- Rear pivot between a small robot's leg and its foot, which rolls ±25° at every step.
- Datum: outer face of the leg's rear cheek, on the ankle axis; depth runs inward.
- The cheek is 3.9 mm thick with a 5.2 mm hole. A 1.6 mm pilot hole for a 2 mm screw lies 5.2 mm above the axis.
- The foot's wall lies at depth 4.3 to 6.3 mm and has a 5.4 mm hole.
- A servo begins at depth 10.5 mm.
- Outside, a cable loop starts 9 mm above the axis.
- Design load: 51 N across its axis.
- It goes in last, from outside, and must come out again for repairs.
- 100 a year, for indoor use.

The pin must stay still in the leg while the foot turns on it, so it has a plate that one screw holds against turning and falling out. A bare screw as pivot would wear the foot's hole with its thread.

The shank is 5 mm thick: 0.2 mm play in the leg, 0.4 in the foot. At 7.2 mm long it passes the foot's wall by 0.9 mm, so its 0.4 mm end chamfer lies beyond the bearing, and 3.3 mm remains to the servo.

It is PLA, printed solid with the plate on the bed, which makes the shank round but lays its layers across the load. The lever from cheek to mid-wall is only 1.4 mm: 51 N × 1.4 mm / 12.3 mm³ = 5.8 MPa, low enough even across layers.

The plate is 2.4 mm thick and ends 7.7 mm above the axis, below the cable loop.

CAD program (FreeCAD, mm):

```python
"""Ankle pin. Rear pivot of the ankle: it goes through the leg's cheek into the foot, and a screw holds its plate. Origin on the cheek's outer face, on the ankle axis; +z points outward, +x up the leg."""

import math

import FreeCAD as App
import Part
from FreeCAD import Vector

LEAD_IN = 0.4
SCREW_CLEAR_D = 2.4
ANKLE_PIN_D = 5
ANKLE_PIN_L = 7.2
PIN_PLATE_T = 2.4
PIN_SCREW_R = 5.2

# Plate: a disc round the pin, with a round-ended arm out to the screw
pin_r = ANKLE_PIN_D / 2
disc_r = pin_r + 1
arm_x = math.sqrt(disc_r**2 - pin_r**2)  # where the arm's sides leave the disc

p1 = Vector(arm_x, pin_r, 0)
p2 = Vector(arm_x, -pin_r, 0)
p3 = Vector(PIN_SCREW_R, -pin_r, 0)
p4 = Vector(PIN_SCREW_R, pin_r, 0)
outline = Part.Wire([
    Part.Arc(p1, Vector(-disc_r, 0, 0), p2).toShape(),
    Part.LineSegment(p2, p3).toShape(),
    Part.Arc(p3, Vector(PIN_SCREW_R + pin_r, 0, 0), p4).toShape(),
    Part.LineSegment(p4, p1).toShape(),
])
plate = Part.Face(outline).extrude(Vector(0, 0, PIN_PLATE_T))
plate = plate.cut(Part.makeCylinder(SCREW_CLEAR_D / 2, PIN_PLATE_T + 2, Vector(PIN_SCREW_R, 0, -1)))

# Pin, with a lead-in at its tip
pin = Part.makeCylinder(pin_r, ANKLE_PIN_L, Vector(0, 0, -ANKLE_PIN_L))
tip = [e for e in pin.Edges if abs(e.CenterOfMass.z + ANKLE_PIN_L) < 0.001]
pin = pin.makeChamfer(LEAD_IN, tip)

result = plate.fuse(pin).removeSplitter()
Part.show(result)
```
